Two circuit boards of a robot live in a recess in its iron frame. This cover closes the recess, carries both boards on its back and gives access to six brake-release buttons. Positions are from the recess's centre.

- Frame rim: 200 × 160 mm with 18 mm corners, around an opening of 166 × 126 mm. M6 threads at (±86, ±71) and (0, ±72). A rubber gasket lies between, 2 mm thick and pressed to 1.6 mm.
- Boards: twelve bought weld studs hold them.
- Buttons: rubber boots clip into 10 mm holes at y = 43, x = ±10, ±30 and ±50.
- A plastic guard with a 2.5 mm floor surrounds the buttons. Two M4 × 6 screws hold it at (−40, 53.5) and (40, 32.5).
- IP67, wood dust, washing down.
- One per robot, 2,000 a year.

Weld studs call for steel, and DC01 sheet takes them and paint well. The cover is a flat laser-cut blank, so it needs no forming tool.

It is 4 mm thick for two reasons. The guard's M4 screws pass 2.5 mm of plastic and have 3.5 mm left, which is five turns of thread and ends inside the sheet, clear of the boards. The sheet must also press the gasket evenly between screws that stand up to 86 mm apart.

Squeezed by 0.4 mm, rubber of about 4 MPa pushes back with some 14 N on each millimetre of the 17 mm wide land. With screws in the brief's six threads alone, 142 mm would lie between them on the two 160 mm sides. Over that length the push would bow even a 100 mm wide strip of this sheet by about 0.6 mm, so the gasket would hardly be pressed midway and IP67 wouldn't be assured. The cover therefore has two more screw holes at (±91.5, 0), midway along these sides. Over the 86 mm that remain between screws on the long sides, the bow is about 0.1 mm, which leaves about 0.3 mm of the squeeze. The frame's designer is asked for two more M6 threads at (±91.5, 0), as deep as the other six, and the gasket's designer for two 6.6 mm holes there.

The outline matches the frame's rim, so the gasket is covered to its edge. The eight 6.6 mm screw holes all lie outside the opening, on the gasket's land. The button holes are plain 10 mm rounds, which the boots seal. The two M4 holes are tapped through into the recess, so their screws need thread locker to seal them. Tumbling takes the burr off before the boots and gasket meet the edges.

The model, in build123d:

```python
"""Board cover."""

import math
from functools import cache
from typing import NamedTuple
from build123d import *

def facing(normal, x_dir):
    return lambda x=0, y=0, z=0: Plane((x, y, z), x_dir=x_dir, z_dir=normal)


left = facing((-1, 0, 0), (0, 1, 0))
up, down = facing((0, 0, 1), (1, 0, 0)), facing((0, 0, -1), (1, 0, 0))


def on(plane, x=0, y=0, z=0, turn=0, flip=False):
    """A plane shifted in its own axes, turned about its normal, and perhaps turned over."""
    return Plane(plane.location * Pos(x, y, z) * Rot(0, 0, turn) * Rot(180 * flip, 0, 0))


def corners(x, y, *radius):
    return tuple((i * x, j * y, *radius) for i, j in ((1, 1), (-1, 1), (-1, -1), (1, -1)))


def oblong(x0, x1, y0, y1, radius=0):
    return (x0, y0, radius), (x1, y0, radius), (x1, y1, radius), (x0, y1, radius)


METRIC = {3: (0.5, 3.4, 5.5, 2.5, 7), 4: (0.7, 4.5, 7, 3, 9), 5: (0.8, 5.5, 8.5, 4, 11), 6: (1, 6.6, 10, 5, 11.5), 8: (1.25, 9, 13, 6, 16),
          10: (1.5, 11, 16, 8, 19), 12: (1.75, 13.5, 18, 10, 22), 16: (2, 17.5, 24, 14, 28), 24: (3, 28, 36, 19, 50)}


class Bolts(NamedTuple):
    """A screwed joint. The face holds the mouths of the tapped holes and looks toward the heads; grip is what the screws pass through."""
    face: Plane
    spots: tuple
    d: int
    length: int
    grip: float

    @property
    def pitch(self):
        return METRIC[self.d][0]

    @property
    def thread(self):
        return math.ceil(self.length - self.grip + 1.6 * self.pitch)

    @property
    def pilot(self):
        return self.thread + math.ceil(2 * self.pitch)


RECESS = left(-225, 218, 488)
RECESS_HALF = (100, 80)
RECESS_BOLTS = Bolts(RECESS, (*corners(86, 71), (0, 72), (0, -72), (91.5, 0), (-91.5, 0)), 6, 16, 4)
BOARD_STAND = 12
BOARD_COVER = RECESS_BOLTS.grip
MEASURING_AT, BRAKE_AT = (on(down(0, y, -BOARD_STAND), turn=180) for y in (-25, 35))
BUTTONS, BUTTON_HOLE = tuple((-50 + 20 * k, 8) for k in range(6)), 10
BUTTON_SEATS = tuple(on(BRAKE_AT, *spot, -BOARD_STAND - BOARD_COVER, flip=True) for spot in BUTTONS)
GUARD = (66, 24, 38, 2.5)
GUARD_BOLTS = Bolts(up(0, BUTTON_SEATS[0].origin.Y, BOARD_COVER), ((-40, 10.5), (40, -10.5)), 4, 6, GUARD[3])
CUT = Mode.SUBTRACT


def outline(points):
    """A face inside corners (x, y), or (x, y, radius) where they are rounded."""
    points = [p for p, q in zip(points, (*points[1:], points[0])) if math.dist(p[:2], q[:2]) > 1e-6]
    turns = []
    for k, point in enumerate(points):
        here, radius = Vector(*point[:2]), point[2] if len(point) > 2 else 0
        a, b = ((Vector(*points[(k + step) % len(points)][:2]) - here).normalized() for step in (-1, 1))
        half = math.acos(max(-1, min(1, a.dot(b)))) / 2
        turns.append([here + a * (radius / math.tan(half)), here + (a + b).normalized() * (radius / math.sin(half) - radius), here + b * (radius / math.tan(half))] if radius else [here])
    return joined(turns)


def joined(turns):
    edges = []
    for turn, following in zip(turns, (*turns[1:], turns[0])):
        edges += [Edge.make_three_point_arc(*turn)] if len(turn) == 3 else []
        edges.append(Edge.make_line(turn[-1], following[0]))
    face = Face(Wire(edges))
    return face if face.normal_at().Z > 0 else -face


def pad(shape, z0, z1, plane=Plane.XY, mode=Mode.ADD):
    with BuildSketch(plane.offset(z0)) as sketch:
        add(shape if isinstance(shape, Face) else outline(shape))
    extrude(sketch.sketch, z1 - z0, dir=plane.z_dir, mode=mode)


def rounds(d, z0, z1, plane=Plane.XY, mode=Mode.ADD, spots=((0, 0),)):
    with BuildSketch(plane.offset(z0)) as sketch:
        with Locations(*spots):
            Circle(d / 2)
    extrude(sketch.sketch, z1 - z0, dir=plane.z_dir, mode=mode)


def turned(profile, plane=Plane.XY, mode=Mode.ADD):
    with BuildSketch(Plane(plane.origin, x_dir=plane.x_dir, z_dir=-plane.y_dir)) as sketch:
        add(outline(profile))
    revolve(sketch.sketch, Axis(plane.origin, plane.z_dir), mode=mode)


def tapped(*joints, face=None, through=0):
    holes = []
    for bolts in joints:
        major, minor = bolts.d / 2, (bolts.d - bolts.pitch) / 2
        hole = make_turned(oblong(0, major, -through, 0) if through else ((0, 0), (major, 0), (major, -bolts.thread), (minor, -bolts.thread), (minor, -bolts.pilot), (0, -bolts.pilot)))
        holes += [on(face or bolts.face, *spot).location * hole for spot in bolts.spots]
    add(holes, mode=CUT)


def cleared(bolts, face=None, spot_face=0):
    _, bore, _, _, wide = METRIC[bolts.d]
    top = bolts.grip + spot_face
    hole = make_turned(((0, 0), (bore / 2, 0), (bore / 2, bolts.grip), *(((wide / 2, bolts.grip), (wide / 2, top)) if spot_face else ()), (0, top)))
    add([on(face or bolts.face, *spot).location * hole for spot in bolts.spots], mode=CUT)


@cache
def make_turned(profile):
    with BuildPart() as piece:
        turned(profile)
    return piece.part


def make_plate(shape, thick, bolts=None):
    with BuildPart() as plate:
        pad(shape, 0, thick)
        if bolts:
            cleared(bolts, Plane.XY)
    return plate.part


GASKET_OUTLINE = corners(*RECESS_HALF, 18)

with BuildPart() as cover:
    add(make_plate(GASKET_OUTLINE, BOARD_COVER, RECESS_BOLTS))
    for seat in BUTTON_SEATS:
        rounds(BUTTON_HOLE, -BOARD_COVER, 0, seat, CUT)
    tapped(GUARD_BOLTS, through=BOARD_COVER)

result = cover.part
```
